This is the piece that a patient monitor's display hangs in. The display has a flat shoe on its back, which is lowered in from above, without looking.

Datum: the flat plate that the piece is screwed against, its centre line as x = 0, y up. The plate is 76 mm wide, and its lower edge is at y = -14. Two contacts for the display's supply lie flush in it at x = ±8, from y = -8 to 2. The shoe needs a slot 62 mm wide and 7 mm deep from the plate, with its floor at y = -9. In front, the shoe's neck needs an opening 56 mm wide, from y = 0 upward. Four M3 screws come through the plate at x = ±34.5, y = -3 and 52, and reach 7.5 mm beyond it.

The floor must hold 360 N straight down, and the display's overhang pulls the shoe away from the plate. Non-magnetic, easy to wipe. 600 a year.

Two lips have to keep the shoe from tilting out, and a floor has to carry it. I mill both from one block of 6061-T6, 76 × 73 × 12 mm, and powder coat it, with the back, the slot and its drains, the window and the threads masked: 0.08 mm of powder on each wall would narrow the slot to 61.84 mm and the window to 55.84 mm. Slot, drains, window and threads are cut from the back in one set-up; the front is then faced and chamfered.

The slot takes 7 of the 12 mm, so the lips are 5 mm thick, and each overlaps the shoe by 3 mm. Inside corners have a 4 mm radius, so an 8 mm cutter makes them. At the top, slot and window flare by 1.5 and 1 mm a side, which leads the shoe in.

The load spreads over the 38 × 7 mm of flat floor that two drains leave: 360 N makes 1.4 MPa. Between the drains the floor hangs on the front wall alone, and 360 N bends its root, 36 mm wide and 5 mm thick, with about 8 MPa. Each screw takes 90 N in shear, about 18 MPa. Their threads, 10 mm deep, sit in the middle of the 7 mm side walls and stop short of the front, so it stays smooth.

The drains make the piece easy to wipe. Without them the slot below y = 0 is a closed trough, 7 mm wide and 9 mm deep, which holds nearly 4 ml of spilt liquid over the contacts. They are 8 mm wide and 7 mm deep, and run right through the floor to the lower edge, at x = ±22. The liquid runs out there, and a swab from above takes up the film that stays.

CAD program (CadQuery, mm):

```python
"""Dock cradle. The shoe drops in behind the lips and rests on the ledge."""

import cadquery as cq

EDGE_BEVEL = 1
DOCK_X = 38
DOCK_SHOULDER = 60
DOCK_SLOT = 7
DOCK_LIP = 5
DOCK_BOTTOM = -14
WINDOW_HALF, SLOT_HALF, SLOT_FLOOR = 28, 31, -9
CRADLE_SCREWS = [(a * 34.5, y) for a in (-1, 1) for y in (-3, 52)]
DRAINS, DRAIN_W = (-22, 22), 8  # they let spilt liquid out of the slot, away from the contacts

CRADLE_THREAD = 10
CRADLE_TOP = DOCK_SHOULDER - 1


def cradle_opening(half, floor, lead, depth):
    """Open at the top, with a lead-in."""
    right = [(half, floor), (half, CRADLE_TOP - 2 * lead), (half + lead, CRADLE_TOP), (half + lead, CRADLE_TOP + 10)]
    left = [(-x, y) for x, y in reversed(right)]
    return cq.Workplane("XY").polyline(right + left).close().extrude(depth).edges("|Z").edges("<Y").fillet(4)


depth = DOCK_SLOT + DOCK_LIP
window = cradle_opening(WINDOW_HALF, 0, 1, depth)
slot = cradle_opening(SLOT_HALF, SLOT_FLOOR, 1.5, DOCK_SLOT)

# through the floor to the lower edge
drains = (
    cq.Workplane("XY", origin=(0, DOCK_BOTTOM - 1, 0))
    .pushPoints([(x, 0) for x in DRAINS])
    .box(DRAIN_W, SLOT_FLOOR - DOCK_BOTTOM + 2, DOCK_SLOT, centered=(True, False, False))
)
screws = cq.Workplane("XY").pushPoints(CRADLE_SCREWS).circle(3 / 2).extrude(CRADLE_THREAD)

cradle = (
    cq.Workplane("XY", origin=(0, DOCK_BOTTOM, 0))
    .box(2 * DOCK_X, CRADLE_TOP - DOCK_BOTTOM, depth, centered=(True, False, False))
    .edges("|Z")
    .fillet(2)
    .faces(">Z")
    .edges()
    .chamfer(EDGE_BEVEL)
    .cut(window)
    .cut(slot)
    .cut(drains)
    .cut(screws)
)

result = cradle
```
